Two of these posts hold up the front of a small drone's roof, one on each side. Each stands on a 2 mm floor plate whose top is the datum, and at 20 mm height it carries a stack of two 2 mm thick layers, the camera cage's tail and the roof plate; M2 screws come in along its axis from both ends, and a soft cover with a 3.6 mm bore slides down over it during assembly. The battery on the roof can push with 5 N in any direction as the craft tumbles, mass matters to the tenth of a gram, and the year's need is 6,000.

The cover's 3.6 mm bore sets the outside at 3.5 mm, and the layers set the length at 20 mm. I turn the post from aluminium 7075-T6 bar and anodise it black.

Each end is threaded M2 for 5.5 mm in a 7 mm deep hole. A 6 mm screw through the floor plate and an 8 mm screw through the two upper layers both engage 4 mm, twice their diameter, and neither reaches the end of the thread. Drilling from both ends leaves about 5 mm of solid metal in the middle.

The wall outside the thread is 0.75 mm. If one post took the whole 5 N sideways at its top, the threaded section would see 5 x 20 / 3.76 = about 27 MPa, far below what this alloy yields at. Chamfers of 0.2 mm at the ends help the cover on and leave a flat ring to seat on.

The part in CadQuery (millimetres):

```python
"""Front standoff."""

import math
import cadquery as cq

PLATE_T = 2
Z_BOTTOM = 2  # underside of the bottom plate
Z_ARM = Z_BOTTOM + PLATE_T
Z_TOP = 26  # underside of the top plate
M2 = 2
M2_CORE = 1.6
CHEEK_TAIL_T = 2
Z_TAIL = Z_TOP - CHEEK_TAIL_T
POST_D, POST_THREAD, POST_DRILL, POST_CHAMFER = 3.5, 5.5, 7, 0.2
FRONT_POST_L = Z_TAIL - Z_ARM
DRILL_POINT = math.tan(math.radians(118 / 2))


def turned(profile):
    """A solid turned about z from a profile of (r, z)."""
    return cq.Workplane("XZ").polyline(profile).close().revolve(360, (0, 0, 0), (0, 1, 0))


length = FRONT_POST_L

point = M2_CORE / 2 / DRILL_POINT
end = [
    (POST_D / 2, POST_CHAMFER),
    (POST_D / 2 - POST_CHAMFER, 0),
    (M2 / 2, 0),
    (M2 / 2, POST_THREAD),
    (M2_CORE / 2, POST_THREAD),
    (M2_CORE / 2, POST_DRILL),
    (0, POST_DRILL + point),
]

result = turned(end + [(r, length - z) for r, z in reversed(end)])
```
